This shaft carries a helicopter's tail rotor. Twenty a year; it runs in the open, in dust and damp, at 6,750 rpm.

Positions are along the shaft from the boom's centreline, positive towards the rotor. Two bearings with 6 mm bores lie from -21 to -16 mm and from 16 to 21 mm. A mitre gear with a 6 mm bore drives the shaft, and its M3 set screw is at -13 mm. The rotor hub, also bored 6 mm, is centred at 62 mm and reaches 7 mm either way; its M3 set screw is at 62 mm and points the same way as the gear's. The gear fills the space from -16 to -6 mm and a loose brass sleeve that from -6 to 16 mm, so the bearings hold the shaft endways through them. Between bearing and hub a brass slider moves about 10 mm to and fro while turning with the shaft.

Peak torque is 0.6 N m, and peak thrust along the shaft is 19 N.

The bearings fix a 6 mm diameter, and it is ample: 0.6 N m gives 16 x 600 / (π x 216) = 14 MPa in the plain shaft. Wear decides the material. The slider rubs on the shaft in dust, so I use 420 stainless, hardened and ground; the brass then wears first.

The bar is faced to 89 mm. It ends flush with the inner bearing at -21 mm, and 1 mm inside the hub's outer end. One diameter throughout lets gear, bearings and slider pass along it, and lets it be ground in one pass.

Two flats, 0.5 mm deep and 4.4 mm long, lie under the set screws at -13 and 62 mm. They keep gear and hub from slipping round or along, and a burr from a screw stays below the ground surface. The flats are cut before hardening. Small chamfers lead the ends into the bearings.

CAD program (CadQuery, mm):

```python
"""Tail shaft. z runs towards the rotor from the end at -21 mm, so the boom's centreline is at z = 21."""

import cadquery as cq

CASE_HALF = 17
CHEEK_T = 4
TAIL_Y = 62

TAIL_SHAFT_Y = -CASE_HALF - CHEEK_T


def set_screw_flats(heights):
    """Flats 0.5 deep on a 6 mm shaft, facing +x."""
    return (
        cq.Workplane("XZ")
        .pushPoints([(3.25, z) for z in heights])
        .rect(1.5, 4.4)
        .extrude(3, both=True)
    )


MITRE_SCREW = 13

shaft = (
    cq.Workplane("XY")
    .circle(6 / 2)
    .extrude(TAIL_Y + 6 - TAIL_SHAFT_Y)
    .faces("<Z or >Z")
    .edges()
    .chamfer(0.3)
    .cut(set_screw_flats([-MITRE_SCREW - TAIL_SHAFT_Y, TAIL_Y - TAIL_SHAFT_Y]))
)

result = shaft
```
